- Holds the ball screw's bearings between the coupling housing and barrel of an electric cylinder.
- Datum: the housing's end face, z = 0; the barrel's end face is at z = 18.
- Housing bore 48 mm, free for 16 mm below the datum.
- Barrel: 65 mm square, with a locating spigot 54.9 mm across and 3 long. M6 screws on a 46.5 mm square pass through.
- Two angular contact bearings, 12 x 32 x 10, upper face at z = 12, clamped by a ring M35 x 1, 7 thick. The 16 mm screw passes upward.
- A rubber-like buffer ring, 47 outside, 38 inside, 24 long, stands with its foot at z = 3 and swells when hit.
- Screw force 3.8 kN both ways from the drive, and up to 4.3 kN from the rotor's inertia in a hard stop; buffer up to about 15 kN.
- 360 a year.

Bearing seat, thread and spigot must share one axis, so the block is turned from 6061 bar, then milled to 65 mm square.

The bearings go in from below against a lip 2.5 mm thick with a 26 mm hole. Upward pull shears the lip over π x 32 x 2.5 = 251 mm², or 17 MPa at the 4.3 kN of a hard stop. Downward push goes to the threaded ring. The bearings stand 0.5 mm proud of their seat, so the ring clamps them and not the block.

To save length, the buffer stands round the bearings and not above them. Its well is 54 mm wide outside, which leaves room to swell, and 37 mm inside, which leaves a 2.5 mm wall round the bearings. The well's floor passes a hard stop out to the housing's end face, so it bypasses the bearings, which feel only the rotor's share of up to 4.3 kN.

The 47.96 mm spigot centres the block in the housing. The barrel's seat is 55 mm, 0.1 loose.

The part in build123d (millimetres):

```python
"""Bearing block. The bearings go in from below, against a lip."""

from build123d import *

METRIC = {4: (0.7, 3.3, 4.5, 9), 5: (0.8, 4.2, 5.5, 11.2), 6: (1, 5, 6.6, 13.4), 8: (1.25, 6.8, 9, 17.9)}
LEAD_IN = 0.5
RELIEF_W = 2
GROOVE_OVER = 0.4
UNDERCUT, UNDERCUT_W = 0.2, 1.1  # lets a mating face seat on a shoulder
PLATE_TO = 233
HOUSING_BORE = 48
TIE = 46.5
SCREW_AT = 245
BEARING_D = 32
BEARING_W = 10
BEARING_OUTER = 26
RING_D = 35
RING_L = 7
RING_PROUD = 0.5
RING_AT, RING_THREAD = SCREW_AT - 2 * BEARING_W - RING_L, RING_L + RING_PROUD - RELIEF_W
BLOCK_L, BLOCK_SPIGOT, BLOCK_SEAT_D, BLOCK_SEAT_L = 18, PLATE_TO - RING_AT, 55, 3.5
WELL_D, WELL_CORE, WELL_FLOOR = 54, 37, 3  # the low buffer stands in a well round the bearings
BARREL = 65
BARREL_R = 6
SPIGOT_PLAY = 0.04
HIGH = (Align.CENTER, Align.CENTER, Align.MAX)
SQUARE = ((1, 1), (-1, 1), (-1, -1), (1, -1))


def turned(*profile):
    """A round body about z, from its half section: (diameter, z) corners."""
    with BuildPart() as part:
        with BuildSketch(Plane.XZ):
            Polygon(*[(d / 2, z) for d, z in profile], align=None)
        revolve(axis=Axis.Z)
    return part.part


def ring(outer, bore, length):
    with BuildPart() as part:
        with BuildSketch():
            Circle(outer / 2)
            Circle(bore / 2, mode=Mode.SUBTRACT)
        extrude(amount=length)
    return part.part


def ring_seat(d, length):
    """Half section of a bore, from its mouth at z = 0: thread and relief for a locking ring, then the seat of what that clamps."""
    relief, start = RING_D + GROOVE_OVER, RING_L + RING_PROUD
    return [(0, 0), (RING_D, 0), (RING_D, RING_THREAD), (relief, RING_THREAD), (relief, start), (d + 2 * LEAD_IN, start), (d, start + LEAD_IN), (d, RING_L + length)]


def square(side, z=0):
    return [(x * side / 2, y * side / 2, z) for x, y in SQUARE]


WELL_TOP = BLOCK_L - BLOCK_SEAT_L
BLOCK_SPIGOT_D = HOUSING_BORE - SPIGOT_PLAY

with BuildPart() as block:
    with BuildSketch():
        RectangleRounded(BARREL, BARREL, BARREL_R)
    extrude(amount=BLOCK_L)
    Cylinder(BLOCK_SPIGOT_D / 2, BLOCK_SPIGOT, align=HIGH)
    chamfer(block.edges().group_by(Axis.Z)[0], LEAD_IN)
    with Locations((0, 0, -UNDERCUT_W)):
        add(ring(BLOCK_SPIGOT_D + 1, BLOCK_SPIGOT_D - 2 * UNDERCUT, UNDERCUT_W), mode=Mode.SUBTRACT)
    with Locations((0, 0, -BLOCK_SPIGOT)):
        add(turned(*ring_seat(BEARING_D, 2 * BEARING_W), (0, RING_L + 2 * BEARING_W)), mode=Mode.SUBTRACT)
    Hole(BEARING_OUTER / 2)
    add(turned((0, WELL_TOP), (BLOCK_SEAT_D, WELL_TOP), (BLOCK_SEAT_D, BLOCK_L - LEAD_IN), (BLOCK_SEAT_D + 2 * LEAD_IN, BLOCK_L), (0, BLOCK_L)), mode=Mode.SUBTRACT)
    with Locations((0, 0, WELL_FLOOR)):
        add(ring(WELL_D, WELL_CORE, BLOCK_L), mode=Mode.SUBTRACT)
    with Locations(*square(TIE)):
        Hole(METRIC[6][2] / 2)

result = block.part
```
